Glass and steel coffee vessels, 90 mm in diameter and at up to 95 °C, are held by two bowed metal jaws that press with 30 N each, and this part keeps them from slipping and from touching metal. It is bonded into a jaw's arc of 43 mm radius and 14 width, which runs from -36.5° at the tip, where a rounding of 1.5 mm begins, to 90° at the root, measured about the arc's centre with 0° pointing straight outward; the vessel slides in past the tip and must fit with its centre at most 8 mm inward of that of the arc. It gets wet every day, and 2,000 are needed a year.

Heat, water and grip together point to silicone. I mould it to the arc, so that it lies in the jaw without tension and the bond isn't pulled at its ends.

It is 1.5 thick, which brings the gripping radius to 41.5. The vessel's 45 is wider, so it bears near the pad's two ends, and these will wear first.

The pad runs from -35 to 80°. That stops it about 1.2 mm short of the tip's rounding, where an incoming vessel would catch its edge, and 7.5 mm short of the root. Its end still stands 0.25 mm further inward than the rounded tip, so the jaws must open clear of the vessel before it slides in. It is 12 wide, 1 mm in from each side of the jaw, so that wiping doesn't lift it.

The part in CadQuery (millimetres):

```python
"""Jaw pad. Z is the arc's axis, and the pad's tip end lies on +X: 0° here is -35° on the jaw."""

import cadquery as cq

LINK_T = 14
BOW = (-118, 43, 52, -146)  # centre y, inner and outer radius, tip y
PAD_T, PAD_ARC = 1.5, (-35, 80)

result = (
    cq.Workplane("XZ")
    .moveTo(BOW[1] - PAD_T / 2, 0)
    .rect(PAD_T, LINK_T - 2)
    .revolve(PAD_ARC[1] - PAD_ARC[0], (0, 0, 0), (0, 1, 0))
)
```
